A gripper's fingertip is guided by a driven arm and by this link, which keeps the tip parallel. Each gripper has two, so 600 a year.

- Lower pivot: on a palm 30 mm wide, with a 4 mm pin standing out of each side. The link turns on these pins. The palm reaches up to 22 mm from the pivot.
- Upper pivot: 57.2 mm from the lower one. It holds a 4 mm pin, on which a fingertip 16 mm wide turns. From 6.5 mm above the pivot the fingertip is 22 mm wide.
- A torsion spring lies around the lower pivot at one side of the palm. Its 0.9 mm leg points outward, 5 mm from the pivot on the side away from the fingertip, and must push on the link.
- With the gripper shut, the upper pivots of both links are 15 mm apart.
- Load: up to 880 N of pull between the pivots, with the gripper wide open.
- Metal dust is about. Overall width: 45 mm at most.

The link must straddle a wide palm at one end and a narrow fingertip at the other, so it is a bar with two forks. It is milled from 7075, with both eyes reamed in line, and anodised against dust and rubbing.

The lower fork is 30.4 mm wide inside and 39 mm outside, the upper one 16.4 and 26 mm. That leaves 0.2 mm beside each neighbour. The lower fork is 25 mm deep, past the palm's 22 mm. Some 16 mm of solid bar joins the two forks.

Both ends are 12.4 mm across, so the two links keep 2.6 mm apart when the gripper is shut. The upper end also stays 0.3 mm clear of the fingertip's wide part. The lower eyes are bored 5.5 mm for plain bushes on the 4 mm pins. Beside the bushes the pull makes 880 / (2 × 4.3 × 6.9) = 15 MPa. The upper eyes are reamed 3.98 mm and grip their pin, so the fingertip turns on it.

A notch 1.4 mm wide in one lower cheek takes the spring's leg, and leaves 1.5 mm of wall behind the bush there.

The model, in CadQuery:

```python
"""Inner link. Its wide fork straddles the palm, its narrow one the fingertip.
It lies along x: the lower pivot is at the origin, the upper one on +x, and the pins run along z."""

import cadquery as cq

PALM_W = 30
CRANK_PIVOT = cq.Vector(30.6, 54.9)
TIP_OUTER = cq.Vector(67.8, 98.3)
INNER_PIVOT = cq.Vector(12.7, 61.4)
TIP_INNER = INNER_PIVOT + TIP_OUTER - CRANK_PIVOT
SLOT_W = 16.4
OUTER_W = 26
FORK_W = 39
PIVOT_D = 4
FORK_EYE_R = 6.2
BUSH_D = 5.5
SPRING_R = 5

INNER_L = (TIP_INNER - INNER_PIVOT).Length

waist = [(FORK_W / 2, -10), (FORK_W / 2, 30), (OUTER_W / 2, 39), (OUTER_W / 2, INNER_L + 10)]
side_view = cq.Workplane("ZX")

waisted = (
    side_view.polyline(waist + [(-x, y) for x, y in reversed(waist)])
    .close()
    .extrude(10, both=True)
    .edges(cq.selectors.BoxSelector((29, -1, -FORK_W), (40, 1, FORK_W)))
    .fillet(6)
)
palm_gap = (
    side_view.center(0, 7.5)
    .rect(PALM_W + 0.4, 35)
    .extrude(10, both=True)
    .edges("|Y and >X")
    .fillet(4.2)
)
tip_gap = (
    side_view.center(0, INNER_L - 3)
    .rect(SLOT_W, 26)
    .extrude(10, both=True)
    .edges("|Y and <X")
    .fillet(4.2)
)
bush_hole = cq.Workplane("XY").circle(BUSH_D / 2).extrude(FORK_W, both=True)
pin_hole = (
    cq.Workplane("XY", origin=(INNER_L, 0, 0))
    .circle((PIVOT_D - 0.02) / 2)
    .extrude(FORK_W, both=True)
)
spring_notch = (
    cq.Workplane("XY", origin=(-SPRING_R - 2.5, 0, PALM_W / 2))
    .slot2D(5 + 2 * 0.7, 2 * 0.7)
    .extrude(6)
)

link = (
    cq.Workplane("XY")
    .center(INNER_L / 2, 0)
    .slot2D(INNER_L + 2 * FORK_EYE_R, 2 * FORK_EYE_R)
    .extrude(FORK_W / 2, both=True)
    .intersect(waisted)
    .cut(palm_gap)
    .cut(tip_gap)
    .cut(bush_hole)
    .cut(pin_hole)
    .cut(spring_notch)
)

result = link
```
